This is the outer half of a drone arm's folding hinge. Datum: the arm's axis abreast of the pivot, x outward, y toward the pivot.

- Outer tube: 35 mm, wall 1 mm.
- Inner half: its end face at x = -12 is the open stop. Its flank, the plane y = 19.5, is the stop when folded by 126°.
- Pivot: a 6 mm pin along z at y = 30, in two flanged bushes, 8 mm outside with 6 mm to be pressed in. The lugs are 26.4 mm apart; a 1 mm flange and a 0.7 mm wave spring go on each side.
- Latch: a hook pinned at x = -22, y = -25.5 must catch this part on a face at x = -4 that leans 6°, in a slot 10 mm wide.
- A 9.5 mm harness passes through.

Upward thrust bends the joint with 53 N m, and the hook pulls with 1.5 kN. Grit and spray. 12,000 a year.

The latch face, stop face and pivot must agree within hundredths, so they are machined whatever the blank. I mill the part from a 6061-T6 extrusion that already has the rails for cheeks and nub, and anodise it.

The tube is bonded 43 mm deep in a sleeve of 38.4 mm outside and 35.35 mm bore, and stands on a 5 mm floor. A short M3 screw backs up the bond. The floor's 31 mm bore has a rounded mouth, so the harness doesn't chafe.

Two 6 mm cheeks, 23 mm over their outsides, fill the lug gap less flanges and springs. Their horns meet the inner half's flank at 126°.

The nub is 9.6 mm wide and about 8.6 mm long at its root. The hook's 1.5 kN bends it to roughly 70 MPa. From y = 10 toward the pivot the stop face is set back 0.2 mm. Contact then lies at least 20 mm from the pivot, so small errors in the faces are magnified less at the latch.

The part in OpenSCAD (millimetres):

```openscad
// Hinge knuckle.

$fn = 96;
eps = 0.1;

M3 = 3;
LEAD_IN = 0.5;
TUBE_CHAMFER = 0.4;
PIVOT_Y = 30;
FOLD = 126;
// each tube stands on a floor, whose bore has a rounded mouth for the harness
FACE_X = -12;
FLOOR_T = 5;
WAY_D = 31;
WAY_MOUTH = 1.5;
// the knuckle's face is set back on the pivot's side, so that the open stop lies well away from the pivot
FACE_RELIEF = 0.2;
FACE_RELIEF_Y = 10;
PROFILE_R = 0.6;
GUSSET_R = 8;
STOCK = 0.3;
FORK_FLATS = 39;
// its bore takes drawn tube up to 0.25 over size, and leaves a glue line
KNUCKLE_X = 36;
KNUCKLE_D = 38.4;
KNUCKLE_BORE = 35.35;
CHEEK_TOP = 11.5;
CHEEK_T = 6;
CHEEK_FOOT_X = 29;
CHEEK_WAIST = [8, 33];
PAD_Y = 21.5;
KNUCKLE_FLAT = 19.5;
// the cheeks' horns lie on the fork's flank as the folded stop
HORN_L = 15.5;
HORN_TIP = 3;
NUB_X = -4;
NUB_Y = -27.5;
NUB_W = 9.6;
NUB_RAMP = 1.4;
NUB_ROOT_R = 3.2;
NUB_TIP_R = 1;
KNUCKLE_BOLT_X = 22;
BUSH_D = 8;
HOOK_AT = [-22, -25.5];
HOOK_WEDGE = 6;

KNUCKLE_SEAT = FACE_X + FLOOR_T;
FLANK_Y = FORK_FLATS / 2;

// The arc of radius r that rounds the corner p between a and b.
function rounded(a, p, b, r) =
    let (
        u = (a - p) / norm(a - p),
        v = (b - p) / norm(b - p),
        half = acos(u * v) / 2,
        centre = p + (u + v) / norm(u + v) * r / sin(half),
        start = p + u * r / tan(half) - centre,
        from = atan2(start[1], start[0]),
        sweep = sign(cross(v, u)) * (180 - 2 * half),
        steps = ceil($fn * abs(sweep) / 360)
    )
    [for (i = [0:steps]) centre + r * [cos(from + sweep * i / steps), sin(from + sweep * i / steps)]];

// A point of the open fork, turned about the pivot to where it lies when folded.
function folded(x, y) = [
    x * cos(FOLD) + (y - PIVOT_Y) * sin(FOLD),
    PIVOT_Y - x * sin(FOLD) + (y - PIVOT_Y) * cos(FOLD)
];

function nub_flank(y) = [NUB_X + (y - HOOK_AT[1]) * tan(HOOK_WEDGE), y];

HORN = [folded(0, FLANK_Y), folded(-HORN_L, FLANK_Y), folded(-HORN_L, FLANK_Y + HORN_TIP)];
CHEEK_FOOT = [CHEEK_FOOT_X, KNUCKLE_FLAT];
NUB_EDGE = [
    [KNUCKLE_X, -KNUCKLE_FLAT],
    nub_flank(-KNUCKLE_FLAT),
    nub_flank(NUB_Y),
    [FACE_X, NUB_Y + NUB_RAMP]
];

// What is bored out of a hinge half along x: the tube's seat with its lead-in, and the rounded mouth of the harness's way.
module tube_seat(bore, seat, mouth) {
    way = WAY_D / 2;
    rotate([0, 90, 0])
        rotate_extrude()
            polygon(concat(
                [
                    [0, mouth + eps],
                    [bore / 2 + LEAD_IN + eps, mouth + eps],
                    [bore / 2, mouth - LEAD_IN],
                    [bore / 2, seat],
                    [way, seat]
                ],
                rounded([way, seat], [way, FACE_X], [way + 2 * WAY_MOUTH, FACE_X], WAY_MOUTH),
                [[way + WAY_MOUTH, FACE_X - eps], [0, FACE_X - eps]]
            ));
}

// The knuckle's extrusion: the sleeve, with rails for its two cheeks and its nub.
module knuckle_section() {
    offset(r = -PROFILE_R) offset(delta = PROFILE_R)
        offset(r = PROFILE_R) offset(delta = -PROFILE_R)
            difference() {
                union() {
                    circle(d = KNUCKLE_D);
                    translate([0, -CHEEK_TOP])
                        square([ceil(HORN[1][1] + STOCK), 2 * CHEEK_TOP]);
                    translate([NUB_Y - STOCK, -NUB_W / 2])
                        square([STOCK - NUB_Y, NUB_W]);
                }
                translate([PAD_Y, -(CHEEK_TOP - CHEEK_T)])
                    square([PIVOT_Y, 2 * (CHEEK_TOP - CHEEK_T)]);
            }
}

module knuckle_plan() {
    polygon(concat(
        [NUB_EDGE[3]],
        rounded(NUB_EDGE[3], NUB_EDGE[2], NUB_EDGE[1], NUB_TIP_R),
        rounded(NUB_EDGE[2], NUB_EDGE[1], NUB_EDGE[0], NUB_ROOT_R),
        [NUB_EDGE[0], [KNUCKLE_X, KNUCKLE_FLAT]],
        rounded([KNUCKLE_X, KNUCKLE_FLAT], CHEEK_FOOT, CHEEK_WAIST, GUSSET_R),
        rounded(CHEEK_FOOT, CHEEK_WAIST, HORN[2], GUSSET_R),
        [HORN[2], HORN[1], HORN[0], [FACE_X, FLANK_Y]]
    ));
}

module knuckle() {
    difference() {
        intersection() {
            translate([FACE_X - eps, 0, 0])
                rotate([90, 0, 90])
                    linear_extrude(KNUCKLE_X - FACE_X + 2 * eps)
                        knuckle_section();
            linear_extrude(2 * KNUCKLE_D, center = true)
                knuckle_plan();
        }

        tube_seat(KNUCKLE_BORE, KNUCKLE_SEAT, KNUCKLE_X);

        translate([FACE_X - eps, FACE_RELIEF_Y, -KNUCKLE_D / 2])
            cube([FACE_RELIEF + eps, PIVOT_Y, KNUCKLE_D]);

        // the pivot's bushes
        translate([0, PIVOT_Y, 0]) {
            cylinder(h = 2 * (CHEEK_TOP + eps), d = BUSH_D, center = true);
            for (side = [0, 1])
                mirror([0, 0, side])
                    translate([0, 0, CHEEK_TOP - TUBE_CHAMFER])
                        cylinder(h = TUBE_CHAMFER + eps, r1 = BUSH_D / 2, r2 = BUSH_D / 2 + TUBE_CHAMFER + eps);
        }

        // the knuckle's bolt
        translate([KNUCKLE_BOLT_X, PAD_Y + eps, 0])
            rotate([90, 0, 0])
                cylinder(h = FLOOR_T + eps, d = M3);
    }
}

knuckle();
```
